- Two of these form a fork for the fixed end of an electric steering cylinder.
- Datum: the fork pin's axis, which is vertical.
- Pin: 12 mm. The cylinder's eye is 28 mm wide and needs 30 mm between the two parts.
- Mounting face: a flat steel wall, parallel to the cylinder and 70 mm to one side of the pin. It ends 2 mm past the pin's axis, away from the cylinder, and runs on alongside the cylinder.
- The cylinder swings up to 6° towards that wall. Its gear case starts 42 mm from the pin and reaches 31 mm to either side of its axis.
- Load: 3 kN at most, push or pull along the cylinder, shared by the two.
- Outdoors, with concrete splashes. 400 a year.

The wall ends almost level with the pin, so a symmetrical foot would hang half in the air. The foot is therefore offset: it runs from 3 to 70 mm along the wall, on the cylinder's side.

From there the outline slopes back to a 36 mm neck. The slope keeps about 11 mm from the gear case when the cylinder swings fully in.

Each plate takes 1.5 kN sideways. At the neck, 35 mm from the pin, that gives 1,500 N × 35 mm / 1,730 mm³ = 30 MPa in 8 mm plate, low enough for S235 under reversing load. The inside corner has a 20 mm radius.

Laser cutting suits the flat outline, and S235 welds straight to the wall. The 12 mm holes are reamed in line after welding, since two separately welded plates would not line up for one pin.

CAD program (FreeCAD, mm):

```python
"""Anchor plate. Two of them fork the steering cylinder's eye"""

import FreeCAD as App
import Part
from FreeCAD import Vector

PLATE = 5
LUG = 8
WHEELBASE = 880
FRONT_Y = -WHEELBASE / 2
BAR_W = 60
STEER_ANCHOR_Y = -335
EYE_PIN = 12


def flat_piece(corners, t, holes=()):
    """A plate of that outline on z = 0, with through holes (u, v, diameter)."""
    points = [Vector(c[0], c[1], 0) for c in corners]
    plate = Part.Face(Part.makePolygon(points + points[:1])).extrude(Vector(0, 0, t))
    for u, v, radius in (c for c in corners if len(c) > 2):
        middle = Vector(u, v, t / 2)
        upright = [e for e in plate.Edges if e.CenterOfMass.distanceToPoint(middle) < 0.001]
        plate = plate.makeFillet(radius, upright)
    for u, v, d in holes:
        plate = plate.cut(Part.makeCylinder(d / 2, t + 2, Vector(u, v, -1)))
    return plate


root = FRONT_Y + BAR_W / 2 + PLATE - STEER_ANCHOR_Y

result = flat_piece([(3, root), (70, root), (18, root + 35, 20), (18, 18, 16), (-18, 18, 16), (-18, root + 30, 20)], LUG, [(0, 0, EYE_PIN)])
Part.show(result)
```
